- Base plate of an indoor delivery robot; 25 a year. Millimetres from its centre, y rearward.
- Drive wheels 170 × 50 pass through at (±210, 0), axle clamps 28 × 52 at (±163, 0), motor leads in to x = ±108.
- Castors at (±210, ±190) sweep radius 55 at the plate and touch the floor 25 off their axis; the front pair also rock about 10 fore and aft. The drive wheels rock 7 forward, or 9.5 rearward and 9 up.
- M6: pivot yokes (±152, -80), with 6 mm dowels at x = ±134 and ±170; spacers (±160, 135), (±85, ±192); rear castor brackets (±128, 171 and 209), (±191 and ±229, 108).
- M4: shells (±272, ±125), (±280, ±210), (±267, ±55), (±167, -257), (±66, -238); sensor unit (±52, -170); battery shoe (±30, -138); skirts on radius 85 about (±203, ±177), at 10°, 170°, 205°, 335°, front ones turned 180°.
- Strap, 25 wide, round a 122 battery at y = 95.
- Stuck-on safety edge, 14 × 8: lobes of outer radius 116 about (±198, ±173), outer faces between them at x = ±298 and y = ±269, lead at x = -35, front.
- 230 N per yoke, 90 N per rear castor.

The safety edge is 8 mm high and needs the whole rim to stick to, so the plate is 8 mm thick. That also gives the M6 threads eight turns. Strength follows: 90 N on a castor that touches the floor up to 107 mm from its inner bracket screws is 9.6 Nm, or 15 MPa over a 60 mm width of plate.

One flat laser cut in 5052 gives outline and openings. Threads, small holes and dowel seats are made in a jig, because the dowels aim the yokes.

The wheel openings are 58 × 194, which leaves 4 mm beside the tyre and 12 at its ends, or nearly 5 when the wheel has rocked fully rearward: it moves 9.5, but has also risen, so at the plate the tyre reaches 2.4 less far from its axle. A notch reaches inward to x = 108 for the axle clamp and the leads. The rear wells are 120 across. The front wells are slots 126 wide, lengthened by 16, since those castors rock. That leaves a rim of only 9.5 mm at the front corners, which I accept there: it carries the safety edge, skirts and shells, not the castors. A narrow notch takes the edge's lead.

CAD program (CadQuery, mm):

```python
"""Floor plate."""

import math
import cadquery as cq

SIDES = (-1, 1)
CORNERS = {(1, 1): 0, (-1, 1): 90, (-1, -1): 180, (1, -1): 270}
CLEAR = {2.5: 2.9, 3: 3.4, 4: 4.5, 5: 5.5, 6: 6.6, 8: 9}
BASE_ROWS = [
    (70, 285, 259, 2400, 2400, 198, 173, 103),
    (110, 283, 255, 1900, 1900, 200, 168, 101),
    (150, 281, 251, 1400, 1500, 203, 160, 96),
    (190, 279, 248, 1060, 1250, 206, 151, 87),
    (230, 276, 245, 840, 1080, 208, 145, 73),
    (270, 273, 242, 680, 990, 208, 142, 53),
    (310, 271, 240, 580, 940, 208, 142, 29),
    (350, 269, 238, 520, 920, 208, 142, 10),
    (390, 268, 236, 485, 900, 208, 142, 0),
    (430, 267, 235, 465, 890, 208, 142, 0),
    (470, 266, 234, 455, 885, 208, 142, 0),
    (510, 265, 234, 450, 880, 208, 142, 0),
    (550, 265, 234, 450, 880, 208, 142, 0),
]
FLOOR_T = 8
LIP_X = 298
LIP_Y = 269
LIP_R = 116
LIP_BLEND = 70
EDGE_W, EDGE_LEAD_X, EDGE_NOTCH = 14, -35, (6, 44)  # the white lip is the safety edge, whose lead lies in a notch of the plate
LOBE_AT = BASE_ROWS[0][5:7]
SKIRT_AT = (203, 177)
SKIRT_LUG_R = 85
SKIRT_LUG_ANGLES = (10, 170, 205, 335)
CORNER_BOSSES, LOBE_BOSS, STRIP_BOSS, WHEEL_COVER_BOSS = ((272, 125), (280, 210)), (167, 257), (66, 238), (267, 55)
CASTOR_AT = (210, 190)
REAR_WELL = 120
FRONT_WELL = 126
FRONT_WELL_Y = (-200, -184)
BRACKET_HOLES = [p for v in (-19, 19) for p in ((-82, v), (v, -82))]
WHEEL_D = 170
WHEEL_W = 50
TRACK = 420
ROCKER_X = 163
ROCKER_Y = -80
YOKE_FOOT_X = -11
YOKE_DOWEL_PITCH = 36
WHEEL_ROOM, LEAD_ROOM = (8, 24), (108, 84)  # in the floor plate: round the wheel; inner end and width of the notch for the motor's cables
SPACER_AT = ((160, 135), (85, 192))
BATTERY = (122.4, 244.4, 140)
STRAP_W = 25
STRAP_Y = 95
SHOE_SCREW = (30, -138)
PIN_SEAT = 5.97
HUB_Y = 170
HUB_HOLES = [(-52, 0), (52, 0)]


def both(x, y):
    return [(s * x, y) for s in SIDES]


def four(x, y):
    return [(i * x, j * y) for i, j in CORNERS]


def polar(r, angle):
    return r * math.cos(math.radians(angle)), r * math.sin(math.radians(angle))


def placed(at, p):
    return (at * cq.Location((p[0], p[1], 0))).toTuple()[0][:2]


REAR_CASTORS = [cq.Location((i * CASTOR_AT[0], CASTOR_AT[1], 0), (0, 0, turn)) for (i, j), turn in CORNERS.items() if j > 0]
SKIRTS = [cq.Location((i * SKIRT_AT[0], j * SKIRT_AT[1], 0), (0, 0, 90 - 90 * j)) for i, j in CORNERS]
BRACKET_SCREWS = [placed(at, p) for at in REAR_CASTORS for p in BRACKET_HOLES]
SKIRT_SCREWS = [placed(at, polar(SKIRT_LUG_R, a)) for at in SKIRTS for a in SKIRT_LUG_ANGLES]
YOKE_DOWEL_X = [YOKE_FOOT_X + s * YOKE_DOWEL_PITCH / 2 for s in SIDES]
YOKE_FEET = both(ROCKER_X + YOKE_FOOT_X, ROCKER_Y)
YOKE_DOWELS = [(i * (ROCKER_X + x), ROCKER_Y) for i in SIDES for x in YOKE_DOWEL_X]
SPACERS = both(*SPACER_AT[0]) + four(*SPACER_AT[1])
SHELL_BOSSES = [p for at in (*CORNER_BOSSES, WHEEL_COVER_BOSS) for p in four(*at)] + [p for x, y in (LOBE_BOSS, STRIP_BOSS) for p in both(x, -y)]
FRONT_HUB_SCREWS = [(u, v - HUB_Y) for u, v in HUB_HOLES]


def lip_plate(inset=0.0):
    x, y = LIP_X - inset, LIP_Y - inset
    return (
        cq.Workplane("XY")
        .rect(2 * x, 2 * LOBE_AT[1])
        .extrude(FLOOR_T)
        .union(cq.Workplane("XY").rect(2 * LOBE_AT[0], 2 * y).extrude(FLOOR_T))
        .union(cq.Workplane("XY").pushPoints(four(*LOBE_AT)).circle(LIP_R - inset).extrude(FLOOR_T))
        .edges("|Z")
        .filter(lambda e: abs(abs(e.Center().x) - x) < 0.01 or abs(abs(e.Center().y) - y) < 0.01)
        .fillet(LIP_BLEND + inset)
    )


def front_wells():
    """The front castors swivel and rock in these."""
    return (
        cq.Workplane("XY")
        .pushPoints(both(CASTOR_AT[0], sum(FRONT_WELL_Y) / 2))
        .slot2D(FRONT_WELL_Y[1] - FRONT_WELL_Y[0] + FRONT_WELL, FRONT_WELL, 90)
        .extrude(FLOOR_T)
    )


wheel_openings = (
    cq.Workplane("XY")
    .pushPoints(both(TRACK / 2, 0))
    .rect(WHEEL_W + WHEEL_ROOM[0], WHEEL_D + WHEEL_ROOM[1])
    .extrude(FLOOR_T)
    .union(
        cq.Workplane("XY")
        .pushPoints(both((TRACK / 2 + LEAD_ROOM[0]) / 2, 0))
        .rect(TRACK / 2 - LEAD_ROOM[0], LEAD_ROOM[1])
        .extrude(FLOOR_T)
    )
    .edges("|Z")
    .fillet(5)
)
strap_slots = (
    cq.Workplane("XY")
    .pushPoints(both(BATTERY[0] / 2 + 4, STRAP_Y))
    .rect(FLOOR_T, STRAP_W + 7)
    .extrude(FLOOR_T)
    .edges("|Z")
    .fillet(3)
)
edge_notch = (
    cq.Workplane("XY")
    .center(EDGE_LEAD_X, EDGE_W - LIP_Y)
    .slot2D(2 * EDGE_NOTCH[1], EDGE_NOTCH[0], 90)
    .extrude(FLOOR_T)
)

plate = lip_plate(EDGE_W).cut(wheel_openings).cut(front_wells()).cut(strap_slots).cut(edge_notch)
for d, places in (
    (REAR_WELL, both(*CASTOR_AT)),
    (PIN_SEAT, YOKE_DOWELS),
    (CLEAR[6], SPACERS + YOKE_FEET),
    (CLEAR[4], SHELL_BOSSES),
    (6, BRACKET_SCREWS),
    (4, SKIRT_SCREWS + FRONT_HUB_SCREWS + both(*SHOE_SCREW)),
):
    plate = plate.cut(cq.Workplane("XY").pushPoints(places).circle(d / 2).extrude(FLOOR_T))

result = plate
```
